Gear oil creeps along the splines of a tractor's rear half-shafts and must not leave through the outer end of the hub. Please close that end.

The hub's end face is a ring, 112 mm outside and 74 mm inside, with six M8 holes, 14 mm deep, on a 92 mm circle. In its inner edge lies an O-ring, 68 × 3, on a ledge 2.3 mm below the face. The head of the shaft bolt ends 1 mm below the face. The wheel has a 115 mm bore and must come off over the closed hub.

There is no pressure inside, but mud, stones and a water jet outside. We fit two per tractor, 40 a year.

A flat disc does the whole job. It presses the 3 mm O-ring down to 2.3 mm, a squeeze of 23%, and since the bolt head stays 1 mm below the face, no dome is needed.

The disc is 112 mm across, like the hub's face, so the 115 mm wheel bore passes over it. Six 9 mm holes on 92 mm leave 5.5 mm of metal outside them. The screws stand 46 mm apart, and 4 mm plate stays flat over that span and takes a stone. An M8 × 16 bolt then reaches 12 mm into the 14 mm hole.

S235 cut by laser comes off the sheet finished, holes included. Turning it would add work for no gain, since the seal needs only a flat face. Paint keeps off the rust.

The part in build123d (millimetres):

```python
"""Hub cover. With its O-ring it shuts in the oil that creeps along the splines."""

import math
from build123d import *

CLEAR = {3: 3.4, 4: 4.5, 5: 5.5, 6: 6.6, 8: 9, 10: 11, 12: 13.5, 14: 15.5, 16: 17.5}  # clearance holes by thread
REAR_R = 525
REAR_WHEEL = dict(r=REAR_R, width=240, lugs=22, lug_h=36, lug_w=30, seat=307, between=203, flange=23, well=284, t=4, disc=8, pilot=115, circle=152.4, bolts=8, bolt=14, valve_z=30)
COVER_T = 4
COVER_SCREWS = (92, 6)


def polar(radius, angle, centre=(0, 0)):
    return centre[0] + radius * math.cos(angle), centre[1] + radius * math.sin(angle)


def circle_of(d, count, start=0, centre=(0, 0)):
    return [polar(d / 2, math.radians(start + 360 * k / count), centre) for k in range(count)]


def holes(d, places):
    """Round holes in the sketch that is open."""
    with Locations(*places):
        Circle(d / 2, mode=Mode.SUBTRACT)


COVER_THREAD = (8, 14)

with BuildPart() as cover:
    with BuildSketch():
        Circle(REAR_WHEEL["pilot"] / 2 - 1.5)
        holes(CLEAR[COVER_THREAD[0]], circle_of(*COVER_SCREWS))
    extrude(amount=COVER_T)

result = cover.part
```
